- Closes one end of a gripper's body and stops one of its two sliding jaws at full opening.
- Body's end face: 68 mm wide (y = ±34), from the front edge at z = 0 back to z = -84. M2.5 threads at y = ±29, z = -5.5 and -79.
- As that jaw opens, its slide block runs toward the cover at y = 24 and must stop at the plane of the end face. The other jaw's block comes within 0.5 mm of that plane at y = -24 when shut. Blocks are 17 mm wide and fill z = 1.5 to 8.
- Jaw plates pass over from z = 8 upward; toothed racks pass within y = ±15.2 from z = 0 upward.
- A jaw stalled against its stop can take the motor's peak push, 450 N.
- Dust and knocks from cartons.
- 40 a year.

A separate stop block would add screws, so the cover itself is the stop. It is a flat 3 mm plate of 6061-T6, laser-cut to the size of the body's end, with four drilled holes.

Two ears stand 7 mm above the front edge, one in line with each rail. One catches the opening jaw's block, the other makes the plate symmetrical, and both stay 1 mm under the jaws. Each is 15 mm wide and starts at y = 16.5, which leaves 1.3 mm beside the racks. Between the ears the edge drops to z = -1, so the racks don't rub.

The push acts about 9.75 mm ahead of the front screws: 450 N x 9.75 mm = 4.4 N m. Even if only the ear's own width, less the screw hole, carried that, it would see about 240 MPa, still below this alloy's typical yield of some 275. The plate is the same on both sides of its middle, so either face can lie on the body. But the four holes also fit end for end, and with the ears at the back this jaw has no stop of its own: only the other jaw's stop still holds it, through the racks and their shared pinion. See that the ears stand at the front, at the rails' ends, before the motor runs.

The model, in CadQuery:

```python
"""Gripper cover."""

import cadquery as cq

EDGE = 0.4  # chamfer on the plate's two back corners
BODY_H = 68
BODY_L = 84
CHANNEL_W, CHANNEL_DEPTH = 33, 1  # under the racks
BODY_CHAMFER = 2
COVER_T, COVER_EAR = 3, 7
COVER_SCREWS = [(y, z) for y in (-29, 29) for z in (-5.5, -79)]
RAIL_Y = 24
CLEARANCE = {2: 2.4, 2.5: 2.9, 3: 3.4, 4: 4.5, 5: 5.5, 6: 6.6, 8: 9}


def cover_outline():
    """Flat, as (y, z) of the gripper. One of its two ears stops a slide."""
    h, near, far = BODY_H / 2, CHANNEL_W / 2, 2 * RAIL_Y - CHANNEL_W / 2
    side = [
        (near, -CHANNEL_DEPTH),
        (near, COVER_EAR),
        (far, COVER_EAR),
        (far, 0),
        (h - BODY_CHAMFER, 0),
        (h, -BODY_CHAMFER),
        (h, -BODY_L),
    ]
    return side + [(-y, z) for y, z in side[::-1]]


result = (
    cq.Workplane("XY")
    .polyline(cover_outline())
    .close()
    .extrude(COVER_T)
    .edges("|Z and >Y")
    .fillet(1)
    .edges("|Z and <Y")
    .chamfer(EDGE)
    .faces(">Z")
    .workplane(origin=(0, 0, COVER_T))
    .pushPoints(COVER_SCREWS)
    .hole(CLEARANCE[2.5])
)
```
